Each half of a robot's contact bumper needs a mount that guides it, stops it and holds its switch; two a year, in sun. The datum is the middle of the stop face at the bumper's mid-height. A 3 mm steel plate lies behind, its underside 4 above, its front edge 12 back and its side edge 26 toward the robot's outer side, with M5 holes 16 to each side, 22 and 68 back. The bumper travels 8 mm on two shoulder screws, 8 × 45, placed 38 to each side and 4 below; struck at one end it swings 5 degrees. Two springs, 11 mm across, sit 21 to each side, also 4 below, and need seats 7 mm deep. The switch, 9.8 wide, stands in the middle from 8 below, with two cross screws 7.5 back, 14 and 23 above. The worst push is 450 N, 150 mm to one side. Keep within 25 below.

Bores, pockets and a slot in two directions would take several set-ups to mill, so the mount is printed, in ASA for the sun. It stands upright. The switch's slot and the M5 holes then print as plain shafts, and the level bores get flat roofs that bridge.

A bumper struck at its end must swing without jamming. Each guide therefore has a land only 3 mm long, 9 × 8.4 mm and drawn out to the outer side. Behind it the bore opens to a slot 15 mm wide. At 5 degrees a screw moves 37 × tan 5° = 3.2 mm at the back, and the slot leaves 3.5.

The block under the plate is 22 mm high. A shoulder 12 mm deep rises in front of the plate's edge and takes a straight push; one at the bumper's end also loads the four M5 bolts sideways. A narrower tail runs back to the rear pair. The spring pockets are 12.5 mm wide, and cheeks beside the slot take the switch's screws.

The model, in build123d:

```python
"""Bumper mount. Its y is 0 at the wall that stops the bumper. The block behind it is bolted under the steel footplate."""

import math
from build123d import *

SIDES = (1, -1)  # left, right
BASE = (Align.CENTER, Align.CENTER, Align.MIN)
HANG = (Align.CENTER, Align.CENTER, Align.MAX)
CLEAR = {2.5: 2.9, 3: 3.4, 4: 4.5, 5: 5.5, 6: 6.6, 8: 9}
BUMPER_Z = 86
MOUNT_W = 110
MOUNT_H = 50
MOUNT_WALL = 4
MOUNT_DEPTH = 37
MOUNT_LOW, MOUNT_TOP, MOUNT_SHOULDER, MOUNT_TAIL = -18, 29, 12, (46, 78)  # the shoulder bears on the footplate's edge
CHEEK_L = 7
GUIDE_X = 38
GUIDE_Z = -4
GUIDE_D = 8
GUIDE_BORE, GUIDE_LAND, GUIDE_SWING = GUIDE_D + 0.4, 3, 15  # behind a short land the bore widens to a level slot: a bumper that is struck at its end swings, but can't cock
GUIDE_RELIEF = 0.6  # each land is longer by this on its outer side, so the guides stay free when the bumper swings to its stop
GUIDE_HAUNCH = 2.5  # shortens the bridge that is printed over the slot
SPRING_X = 21
SPRING_POCKET = (12.5, 7)
MOUNT_SCREWS = [(a * 16, y) for y in (22, 68) for a in SIDES]
SWITCH_W, SWITCH_SCREWS, SWITCH_CHEEKS = 10, ((7.5, 14), (7.5, 23)), (6, 9)  # cheeks: under the screws' heads, round their threads
SWITCH_Z = (-8, 28)
FOOT_T = 3
FOOT_TOP = 93


def outline(points, plane=Plane.XY):
    """A polygon; a third number rounds that corner."""
    with BuildSketch() as sketch:
        Polygon(*(p[:2] for p in points), align=None)
        for x, y, *radius in points:
            if radius:
                fillet(sketch.vertices().sort_by_distance((x, y, 0))[0], radius[0])
    face = sketch.face()
    return plane * (face if face.normal_at().Z > 0 else -face)


def facing(origin, z_dir, x_dir=None):
    """The place of something whose own z points along z_dir."""
    return Plane(origin, x_dir=x_dir, z_dir=z_dir).location


MOUNT_SHELF, SWITCH_SEAT = FOOT_TOP - FOOT_T - BUMPER_Z, SWITCH_W / 2 + SWITCH_CHEEKS[0]

w, block, (tail, end), floor = MOUNT_W / 2, MOUNT_W / 2 - 4, MOUNT_TAIL, Plane.XY.offset(MOUNT_LOW)
both = lambda half: outline(half + [(-x, *rest) for x, *rest in reversed(half)], floor)
with BuildPart() as mount:
    extrude(both([(w - MOUNT_WALL, 0), (w - MOUNT_WALL, -CHEEK_L), (w, -CHEEK_L), (w, MOUNT_WALL, 3)]), MOUNT_TOP - MOUNT_LOW)
    extrude(both([(block, 1), (block, MOUNT_DEPTH, 3), (tail / 2, MOUNT_DEPTH, 4), (tail / 2, end, 5)]), MOUNT_SHELF - MOUNT_LOW)
    extrude(both([(block, 1), (block, MOUNT_SHOULDER)]), MOUNT_SHELF + FOOT_T + 1 - MOUNT_LOW)
    with Locations((SWITCH_SEAT, MOUNT_SHOULDER, MOUNT_LOW)):
        Box(SWITCH_W + sum(SWITCH_CHEEKS), MOUNT_SHOULDER + CHEEK_L, MOUNT_TOP - MOUNT_LOW, align=(Align.MAX, Align.MAX, Align.MIN))
    with Locations((0, MOUNT_SHOULDER, SWITCH_Z[0])):
        Box(SWITCH_W, MOUNT_SHOULDER + CHEEK_L, MOUNT_H, align=(Align.CENTER, Align.MAX, Align.MIN), mode=Mode.SUBTRACT)
    for x, relief, d, depth in ((GUIDE_X, GUIDE_RELIEF, GUIDE_BORE, GUIDE_LAND), (SPRING_X, 0, *SPRING_POCKET)):
        with BuildSketch(Plane.XZ):
            with Locations(*((s * (x + relief / 2), GUIDE_Z) for s in SIDES)):
                if relief:
                    SlotCenterToCenter(relief, d)
                else:
                    Circle(d / 2)
                Rectangle(d * math.tan(math.pi / 8) + relief, d / 2, align=(Align.CENTER, Align.MIN))  # a flat roof, which prints as a bridge
        extrude(amount=-depth, mode=Mode.SUBTRACT)
    with BuildSketch(Plane.XZ.offset(-GUIDE_LAND)) as slots:
        with Locations(*((s * GUIDE_X, GUIDE_Z) for s in SIDES)):
            Rectangle(GUIDE_SWING, GUIDE_BORE)
        chamfer(slots.vertices().group_by(Axis.Y)[-1], GUIDE_HAUNCH)
    extrude(amount=-MOUNT_DEPTH, mode=Mode.SUBTRACT)
    with Locations(*MOUNT_SCREWS):
        Hole(CLEAR[5] / 2)
    with Locations(*(facing((0, y, z), (1, 0, 0)) for y, z in SWITCH_SCREWS)):
        Cylinder(1.1, SWITCH_W / 2 + SWITCH_CHEEKS[1], align=HANG, mode=Mode.SUBTRACT)
        Cylinder(1.6, SWITCH_SEAT, align=BASE, mode=Mode.SUBTRACT)

result = mount.part
```
